Design the panel that closes the back of the robot's base and takes its connections. Datum: middle of the lower edge, x to the right seen from the front, z up.

The frame behind it is 510 mm wide and 136 mm high, with M4 threads at x ±245, z 42 and 105. On the panel sit:

- a split cable entry at (−150, 69), which needs an 86 × 36 mm opening and M4 at ±51.5, ±16 from its centre;
- a 60 mm fan inside at (110, 69), M4 at ±25, ±25, blowing outward;
- an IEC C14 inlet at (172, 69), opening 27.5 × 32 mm, M3 at ±18;
- an M4 earth point inside at (190, 100).

Fingers must not reach the fan. The panel is visible, indoors, and carries only these light units and the pull of their leads. Quantity: 300 a year.

It is a flat, visible plate with many openings and little load. That suits 1.5 mm DC01, cut by laser and painted. It covers the full 510 × 136 mm of the frame, with 2 mm corner radii, and four M4 screws hold it.

The fan breathes through six slots of 50 × 4 mm. A finger does not pass 4 mm, so no separate grille is needed. Together the slots open 6 × 197 = 1180 mm². About 290 mm² of that lies over the fan's 25 mm hub and 35 mm² outside its 57 mm bore, which leaves 1180 − 290 − 35 = 855 mm², against about 2060 mm² in the fan's own ring. Some airflow is given up for that, and the temperature in the base must be measured.

The earth stud is pressed into a 4 mm hole. Its toothed lug cuts through the paint.

The part in CadQuery (millimetres):

```python
"""Rear panel."""

import cadquery as cq


def grid(us, vs):
    return [(u, v) for u in us for v in vs]


def pair(half, middle=0):
    return (middle - half, middle + half)


def row(count, pitch, middle=0):
    return [middle + (k - (count - 1) / 2) * pitch for k in range(count)]


def shifted(points, du=0, dv=0):
    return [(u + du, v + dv) for u, v in points]


CLEAR = {3: 3.4, 4: 4.5, 5: 5.5, 6: 6.6, 8: 9, 12: 13}
SHEET = 1.5
BASE_H = 136
BASE_HALF = 255
SIDE_WEBS = (42, 105)  # heights of the frame's M4 threads
REAR_SCREWS = grid([BASE_HALF - 10], SIDE_WEBS)
REAR_Z, ENTRY_X, FAN_X, INLET_X = 69, -150, 110, 172
ENTRY_WINDOW = (86, 36, 3)
ENTRY_SCREWS = grid(pair(51.5), pair(16))
FAN_SCREWS, INLET_SCREWS = grid(pair(25), pair(25)), grid(pair(18), [0])
REAR_EARTH = (190, 100)


def both_sides(points):
    return [(side * u, v) for side in (-1, 1) for u, v in points]


def panel(u, v, r):
    """Sketch of a rectangle with corner radius r."""
    return cq.Sketch().rect(u, v).vertices().fillet(r)


result = (
    cq.Workplane("XZ", origin=(0, SHEET, 0))
    .pushPoints([(0, BASE_H / 2)])
    .placeSketch(panel(2 * BASE_HALF, BASE_H, 2))
    .extrude(SHEET)
    .pushPoints(both_sides(REAR_SCREWS) + shifted(FAN_SCREWS, FAN_X, REAR_Z))
    .circle(CLEAR[4] / 2)
    .cutBlind(SHEET)
    .pushPoints([(ENTRY_X, REAR_Z)])
    .placeSketch(panel(*ENTRY_WINDOW))
    .cutBlind(SHEET)
    .pushPoints(shifted(ENTRY_SCREWS, ENTRY_X, REAR_Z))
    .circle(CLEAR[4] / 2)
    .cutBlind(SHEET)
    .pushPoints(grid([FAN_X], row(6, 7, REAR_Z)))
    .slot2D(50, 4)
    .cutBlind(SHEET)
    .pushPoints([(INLET_X, REAR_Z)])
    .placeSketch(panel(27.5, 32, 2))  # IEC 60320 C14 with fuse drawer
    .cutBlind(SHEET)
    .pushPoints(shifted(INLET_SCREWS, INLET_X, REAR_Z))
    .circle(CLEAR[3] / 2)
    .cutBlind(SHEET)
    .pushPoints([REAR_EARTH])
    .circle(4 / 2)
    .cutBlind(SHEET)
)
```
